This part joins a stack gripper to the lower end of a vertical arm, 80 x 120 mm, and holds the gripper's cylinder. From the arm's centre, the arm has M8 threads at (±28, ±48) and 6 mm dowel holes at (28, 37) and (-28, -37); the cylinder stands inside the arm on M5 screws at (20, 20) and (-20, -20), with a 16 mm rod passing down and a sensor lead at (0, 40). Below hang two 12 mm cheeks at ±131 on the second axis, each on M6 at ±40, bearing about 230 N each with a 20 kg stack, and screws at (±52 and ±68, ±95) must be reached from above. At the top of its travel it strikes two 20 mm buffers at (-80, ±46) with about 3 kN each; 30 are made a year.

All the joints lie in one plane, so the body is a flat plate: 6061, 200 x 274 x 12 mm, laser-cut, then drilled, reamed and tapped.

The cheeks set the 274 length. The buffers set the width, since at -80 they need metal out to -90, and the plate reaches 100. They push the plate down and off the arm, so it hangs on the M8 screws at -28, 52 mm from the buffers. On that line the 154 mm between the windows, less 24 mm for two screw holes and a dowel hole, see about 100 MPa from 6 kN x 52 mm, a little over a third of yield.

Two windows of 140 x 36 at ±95 let a key down to the screws below; the outer ones lie only 2 mm inside the windows' ends, so they take a ball-ended key. They leave 60 mm of width between cheek and arm, where 230 N x 54 mm gives 9 MPa, so 12 mm is enough and also gives the M5 threads for the cylinder a good length.

A 20 mm hole clears the rod, and a 12 mm one passes the lead. The two dowels are pressed into the plate, so the gripper goes back to the same place after service.

With only the windows and the 20 mm hole, nothing can be fastened to the plate. So it also has these right through: four 9 mm holes at (±28, ±48) for the arm's M8 screws, two reamed to 5.98 mm at (28, 37) and (-28, -37) for the dowels, M5 threads at (20, 20) and (-20, -20), four 6.6 mm holes at (±40, ±131) for the cheeks, and the 12 mm one at (0, 40).

CAD program (CadQuery, mm):

```python
"""Gripper body."""

import cadquery as cq

GRIP_L, GRIP_W, GRIP_T = 200, 274, 12

windows = (
    cq.Workplane("XY")
    .pushPoints([(0, -95), (0, 95)])
    .rect(140, 36)
    .extrude(-GRIP_T)
    .edges("|Z")
    .fillet(12)
)

result = (
    cq.Workplane("XY")
    .rect(GRIP_L, GRIP_W)
    .extrude(-GRIP_T)
    .edges("|Z")
    .fillet(5)
    .cut(windows)
    .faces(">Z")
    .workplane(origin=(0, 0, 0))
    .pushPoints([(0, 0)])
    .hole(20)
    .rarray(56, 96, 2, 2)
    .hole(9)  # the arm's M8 screws
    .pushPoints([(28, 37), (-28, -37)])
    .hole(5.98)  # reamed, for the pressed 6 mm dowels
    .pushPoints([(20, 20), (-20, -20)])
    .hole(5)  # M5 threads for the cylinder, drawn at full diameter: drill 4.2
    .rarray(80, 262, 2, 2)
    .hole(6.6)  # the cheeks' M6 screws
    .pushPoints([(0, 40)])
    .hole(12)  # sensor lead
)
```
